- Arch across a firefighting robot that holds a cooling sprinkler above its covers.
- Datum: the top of two flat aluminium foot plates, with leg centres 263 mm left and right of the middle.
- The legs rise through openings in the covers, 28 mm across the robot and 63 mm along it.
- Sprinkler: on the middle line, 550 to 750 mm above the datum. Its threaded boss is 15.8 mm across and passes right through.
- An 8 mm hose arrives at the left leg's inner side, 37 mm up, and must reach the sprinkler from below, protected on its way.
- A folded aluminium saddle, 196 mm long and 38 mm deep, is welded under the middle of the top and shields the hose between tube and sprinkler.
- People grab it: 500 N at the top, in any horizontal direction.
- Radiant heat and spray. 40 a year.

A tube can be both arch and hose duct. I use 6063 rectangular tube, 25 × 60 × 2.5 mm, which leaves 1.5 mm all round in the cover openings. It is bent twice the easy way at a 130 mm centreline radius, about five times its depth, and its top is 623 mm up.

Taken as two free cantilevers, each leg bears 250 N × 623 mm. That is 49 MPa sideways, 28 MPa fore and aft and 55 MPa in the worst slanting direction, low enough for the softened metal at the foot welds, which yields at about 60 MPa; the top also ties the legs together, which takes some 40% off the sideways part. Beside the hose hole in the left leg it is about 69 MPa sideways and 73 MPa on the slant, but above the softened zone.

The hose enters by a 24 mm hole in the left leg and leaves through the lower wall, 65 mm left of the middle, into the saddle. A third 24 mm hole on top, 90 mm left, lets fingers lead it round. The boss has a 16 mm hole through both walls. The right leg has a spare 16 mm entry. Holes are drilled in a jig after bending, so the bends do not distort them.

CAD program (CadQuery, mm):

```python
"""Hoop."""

import cadquery as cq

DECK_Z = 385
HOOP_X = 263
HOOP_TOP = 1016
HOOP_R = 130
HOOP_TUBE = (25, 60, 2.5)
FOOT_T = 8
HOSE_PORT, HOSE_PORT_Z = 24, 430
SPARE_PORT, SPARE_PORT_AT = 16, (-10, 514)  # a plugged way into the right leg: y from its middle, z
SPRINKLER_HOLE = 16
HOOP_CAP_X = -90
HOSE_ENTRY_X = -65

HOOP_LEG = HOOP_TOP - HOOP_TUBE[0] / 2 - HOOP_R - DECK_Z - FOOT_T

w, h, wall = HOOP_TUBE
path = (
    cq.Workplane("XZ")
    .moveTo(-HOOP_X, 0)
    .lineTo(-HOOP_X, HOOP_LEG)
    .tangentArcPoint((-HOOP_X + HOOP_R, HOOP_LEG + HOOP_R), relative=False)
    .lineTo(HOOP_X - HOOP_R, HOOP_LEG + HOOP_R)
    .tangentArcPoint((HOOP_X, HOOP_LEG), relative=False)
    .lineTo(HOOP_X, 0)
    .wire()
)
outside = cq.Sketch().rect(w, h).vertices().fillet(wall + 1).reset()
inside = cq.Sketch().rect(w - 2 * wall, h - 2 * wall).vertices().fillet(1).reset()
foot = (-HOOP_X, 0, 0)
bore = cq.Workplane("XY", origin=foot).placeSketch(inside).sweep(path)
hoop = cq.Workplane("XY", origin=foot).placeSketch(outside).sweep(path).cut(bore)

crown = HOOP_LEG + HOOP_R
hoop = (
    hoop
    .cut(cq.Workplane("XY", origin=(0, 0, crown)).circle(SPRINKLER_HOLE / 2).extrude(w, both=True))
    .cut(cq.Workplane("XY", origin=(HOOP_CAP_X, 0, crown)).circle(HOSE_PORT / 2).extrude(w))
    .cut(cq.Workplane("XY", origin=(HOSE_ENTRY_X, 0, crown)).circle(HOSE_PORT / 2).extrude(-w))
    .cut(
        cq.Workplane("YZ", origin=(-HOOP_X, 0, HOSE_PORT_Z - DECK_Z - FOOT_T))
        .circle(HOSE_PORT / 2)
        .extrude(w)
    )
    .cut(
        cq.Workplane("YZ", origin=(HOOP_X, SPARE_PORT_AT[0], SPARE_PORT_AT[1] - DECK_Z - FOOT_T))
        .circle(SPARE_PORT / 2)
        .extrude(-w)
    )
)

result = hoop
```
